The nose camera of a filming quadcopter needs a hood that carries it, lets the pilot set its tilt and shields it in a crash.

From the aircraft's centre at floor level, nose to -y, mm:
- Camera: 20 wide, 21 high, reaching 11 behind its tilt axis and 14.5 ahead; lens radius 9.4. Tilt axis y -61.5, z 40.2.
- Tilt from level to 35° up, ending on a stop at 35°.
- On each side two silicone bushes grip the hood's cheek, with 4 mm barrels and 1.1 mm flanges. They fill the space from x 10 to x 13 and must be squeezed by about 0.4 in all.
- Base at z 37, M2 screws from above at (±15, -67.7).
- Below the base the body is open for the camera between x ±10.8, and a rib in it stops the tilt at level.
- The cover behind starts at y -45.2.
- Wide lens, 155°: keep the front open.
- 10,000 a year, at most two side slides.

The bushes settle the cheeks. Two flanges of 1.1 mm in a 3 mm space leave 0.8 mm, so a 1.2 mm cheek squeezes them by 0.4 mm. That squeeze gives the friction that holds the tilt, and the silicone keeps vibration out of the picture.

The hood is moulded in PA6, parted at its foot. The two 4 mm holes on the tilt axis lie across the mould's pull, so each has a slide.

Inside, the hood is 21.7 mm wide at the axis for the 20 mm camera. The front is cut back in a slope so that the lens can swing up, and a short visor remains above it. A rib 1 mm wide under the roof meets the lens at 35° and ends the tilt. Ears 1.3 mm thick take the two screws, and a hollow block stands at each front corner. A solid block would be 4 mm thick together with the cheek, beside walls of 1.2 mm, and would sink and form voids as it cooled. Both blocks are therefore hollowed from below to walls of 1.2 to 1.3 mm, and the hollows narrow upward so that the mould's core draws out of them.

CAD program (build123d, mm):

```python
"""Camera surround."""

import functools
import math
from build123d import *

CORNER_X, CORNER_Y = 15, 67.7         # the two screws through the ears, at y -67.7
Z_PLATE = 34.5
PLATE_T = 2.5
Z_TOP = Z_PLATE + PLATE_T
Z_SEAT = 42.6
FLANGE = 1.3
M2_CLEAR = 2.2
PIVOT_Y = -61.5
PIVOT_Z = 40.2
TILT_MAX = 35
LENS_FRONT = 14.5
LENS_R = 9.4
STOP_T = 1                                                                 # width of the rib under the roof that ends the tilt
HOOD_ROWS = [(Z_TOP, [(12.1, -84), (12.1, -52), (6.2, -45.6)]), (44, [(12, -84), (12, -52.1), (6.1, -45.8)]), (45.5, [(11.5, -84), (11.5, -52.4), (5.9, -46.1)]),
             (53.7, [(11.3, -84), (11.3, -56.5), (5.6, -49.5)]), (57.4, [(7.5, -84), (7.5, -62), (4.5, -57)]), (58.1, [(4.6, -84), (4.6, -64), (3, -61.5)])]
HOOD_ROOM = [(Z_TOP - 1, [(10.9, -90), (10.9, -52.5), (5.7, -46.8)]), (43.8, [(10.8, -90), (10.8, -52.6), (5.6, -47)]), (45.3, [(10.4, -90), (10.4, -52.9), (5.4, -47.3)]),
             (53.2, [(10.2, -90), (10.2, -57), (5.1, -50.6)]), (56.3, [(7, -90), (7, -62.3), (4.1, -57.6)]), (56.9, [(4.4, -90), (4.4, -64.2), (2.8, -61.8)])]
HOOD_FRONT = [(-78.6, Z_TOP), (-76, 43.3), (-72, 44.2), (-66.8, 53.7), (-64, 59)]   # (y, z)
VISOR = [(4.9, -71.3, 5), (7.4, -64.5), (7.4, -60)]
BUMPER = [(Z_TOP, [(11, -70.6), (14.9, -70.6), (14.9, -74.2), (13.8, -76.8), (11, -78)]), (42.4, [(11, -70.8), (14.5, -70.8), (14.4, -72.4), (13, -75.2), (11, -76)])]
BUMPER_ROOM = [(Z_TOP - 1, [(12.1, -71.8), (13.8, -71.8), (13.8, -74.2), (13, -76.1), (12.1, -76.46)]),
               (41.2, [(12.15, -71.95), (13.35, -71.95), (13.35, -72.4), (12.4, -74.4), (12.15, -74.5)])]      # hollows the corner blocks from below, so that they don't sink
HOOD_EAR = [(11.5, -70.9), (17.2, -70.9, 1.5), (18, -66.5, 1.5), (16.5, -64.8, 1), (11.5, -64.8)]
BUSH_D = 4


def paired(half):
    """A right half outline and its mirror image about x = 0."""
    return [*half, *[(-p[0], *p[1:]) for p in reversed(half)]]


def flipped(points, sx=1, sy=1):
    return [(sx * p[0], sy * p[1], *p[2:]) for p in points]


def grown(points, grow):
    """The corners of an outline after its sides have moved outward by grow."""
    n = len(points)
    turn = math.copysign(1, sum(points[i - 1][0] * points[i][1] - points[i][0] * points[i - 1][1] for i in range(n)))
    out = []
    for i, p in enumerate(points):
        here = Vector(p[:2])
        a, b = (here - Vector(points[i - 1][:2])).normalized(), (Vector(points[(i + 1) % n][:2]) - here).normalized()
        corner = here + Vector(a.Y + b.Y, -a.X - b.X) * (turn * grow / (1 + a.dot(b)))
        radius = p[2] + grow * turn * math.copysign(1, a.cross(b).Z) if len(p) > 2 else 0
        out.append((corner.X, corner.Y, max(radius, 0.1)) if len(p) > 2 else (corner.X, corner.Y))
    return out


def outline(points, z=0):
    """A closed wire at height z; a corner with a third number is rounded."""
    stops = []
    for i, p in enumerate(points):
        here = Vector(p[0], p[1], z)
        a, b = ((Vector(q[0], q[1], z) - here).normalized() for q in (points[i - 1], points[(i + 1) % len(points)]))
        half, radius = math.radians(a.get_angle(b)) / 2, p[2] if len(p) > 2 else 0
        run = radius / math.tan(half)
        stops.append((here + a * run, here + (a + b).normalized() * (radius / math.sin(half) - radius) if radius else None, here + b * run))
    edges = []
    for (start, middle, end), (following, _, _) in zip(stops, stops[1:] + stops[:1]):
        edges += [Edge.make_three_point_arc(start, middle, end)] if middle else []
        edges.append(Edge.make_line(end, following))
    return Wire(edges)


def faceted(rows):
    """A solid of flat facets through rows of (z, corners)."""
    rings = [[Vector(p[0], p[1], z) for p in corners] for z, corners in rows]
    patches = [rings[0], rings[-1]]
    for low, high in zip(rings, rings[1:]):
        for i in range(len(low)):
            a, b, c, d = low[i - 1], low[i], high[i], high[i - 1]
            if abs((b - a).cross(c - a).normalized().dot(d - a)) < 1e-7:
                patches.append([a, b, c, d])
            else:
                patches += [[a, b, c], [a, c, d]] if a.X + b.X > 0 else [[a, b, d], [b, c, d]]
    return Solid(Shell([Face(Wire.make_polygon(p)) for p in patches])).fix().clean()


def symmetric(rows, grow=0, lift=0):
    """A faceted solid from the right halves of its rows."""
    return faceted([(z + lift, grown(paired(half), grow)) for z, half in rows])


def tapered(points, z0, z1, angle=0.0, grow=0.0, at=None):
    """An outline drawn from z0 to z1. Its sides lean outward by angle on the way up, and are true to size at height at."""
    slope, at = math.tan(math.radians(angle)), z0 if at is None else at
    rows = [(z, grown(points, grow + slope * (z - at))) for z in (z0, z1)]
    if all(len(p) == 2 for p in points):
        return faceted(rows)
    if not angle:
        return Solid.extrude(Face(outline(rows[0][1], z0)), (0, 0, z1 - z0))
    return Solid.make_loft([outline(corners, z) for z, corners in rows], ruled=True)


def along_x(profile, x0=-100, x1=100):
    """A (y, z) profile drawn from x0 to x1."""
    return Solid.extrude(Plane.YZ.offset(x0) * Face(outline(profile)), (x1 - x0, 0, 0))


def post(x, y, radius, z0, z1, angle=0.0, at=None, seam=0):
    """An upright round; its side leans outward by angle on the way up."""
    slope, at = math.tan(math.radians(angle)), z0 if at is None else at
    place = Plane((x, y, z0), x_dir=Vector(1, 0, 0).rotate(Axis.Z, seam), z_dir=(0, 0, 1))
    if not angle:
        return Solid.make_cylinder(radius, z1 - z0, place)
    return Solid.make_cone(radius + slope * (z0 - at), radius + slope * (z1 - at), z1 - z0, place)


SIDES = (1, -1)


def pin_along_x(y, z, radius, x0, x1):
    return Solid.make_cylinder(radius, x1 - x0, Plane((x0, y, z), z_dir=(1, 0, 0)))


@functools.cache
def make_camera_surround():
    with BuildPart() as surround:
        add(symmetric(HOOD_ROWS))
        behind = along_x([*HOOD_FRONT, (-40, HOOD_FRONT[-1][1]), (-40, Z_TOP)])
        add(behind + tapered(paired(VISOR), 54, 60, -5), mode=Mode.INTERSECT)
        add([tapered(flipped(HOOD_EAR, side), Z_TOP, Z_TOP + FLANGE) for side in SIDES])
        add([faceted([(z, flipped(corners, side)) for z, corners in BUMPER]) for side in SIDES])
        add(symmetric(HOOD_ROOM), mode=Mode.SUBTRACT)
        add([faceted([(z, flipped(corners, side)) for z, corners in BUMPER_ROOM]) for side in SIDES], mode=Mode.SUBTRACT)
        rim = [Vector(PIVOT_Y, PIVOT_Z) + Vector(-reach, LENS_R).rotate(Axis.Z, -TILT_MAX) for reach in (LENS_FRONT + 1.5, LENS_FRONT - 2)]
        add(along_x([(rim[0].X, rim[0].Y), (rim[1].X, rim[1].Y), (rim[1].X + 1, rim[1].Y), (rim[1].X + 1.2, 57.3), (rim[0].X, 57.3)], -STOP_T / 2, STOP_T / 2))   # the lens meets this rib at full tilt
        add(pin_along_x(PIVOT_Y, PIVOT_Z, BUSH_D / 2, -20, 20), mode=Mode.SUBTRACT)
        add([post(side * CORNER_X, -CORNER_Y, M2_CLEAR / 2, Z_TOP - 1, Z_SEAT) for side in SIDES], mode=Mode.SUBTRACT)
    return surround.part


result = make_camera_surround()
```
